Two of these lie lengthwise under a sewing machine's bed, one for the feed and one for its lift. Each takes a rocking motion from a lever at the back to a lever near the needle. That makes 80 a year.

- Positions along the shaft, from the needle: front lever from 36 or 41 mm, rear lever up to 366 or 338 mm, and a 10 mm wide set collar that ends at 400 mm. Levers and collar are bored to suit.
- Bearings: bushes in 16 mm bores, in ribs at 52 to 68 and 371 to 389 mm. A middle rib has a 13 mm hole to pass through.
- Worst load: 2 N m, alternating 83 times a second, over 320 mm between the levers.
- The front lever is 25 mm long, and its end should lag by no more than 0.3 mm.
- The levers' angles are set at assembly.

Twist decides the diameter. Over 320 mm, 2 N m turns a 10 mm shaft by 2,000 × 320 / (80,000 × 982) = 0.008 rad, which is 0.2 mm at the end of a 25 mm lever. An 8 mm shaft would give 0.5 mm. Ten also suits a standard 10 x 16 bush and passes the 13 mm hole with room to spare.

I take hardened, ground shafting, because it comes ready as a running surface for the bushes. All that remains is to cut it to 364 mm with an abrasive wheel, as it is too hard for a saw's teeth, and grind a 0.4 mm chamfer on both ends, so that it enters the bushes without scraping them.

There are no flats or grooves. Levers and collar clamp on the plain surface, so their angles can be set freely, and one shaft serves both places.

The part in CadQuery (millimetres):

```python
"""Rock shaft, along z; z = 0 is its front end, 36 mm behind the needle."""

import cadquery as cq

LEAD_IN = 0.4
ROCK_D = 10
ROCK_Y = (36, 400)


def shaft(d, length):
    return cq.Workplane("XY").circle(d / 2).extrude(length).faces("<Z or >Z").chamfer(LEAD_IN)


result = shaft(ROCK_D, ROCK_Y[1] - ROCK_Y[0])
```
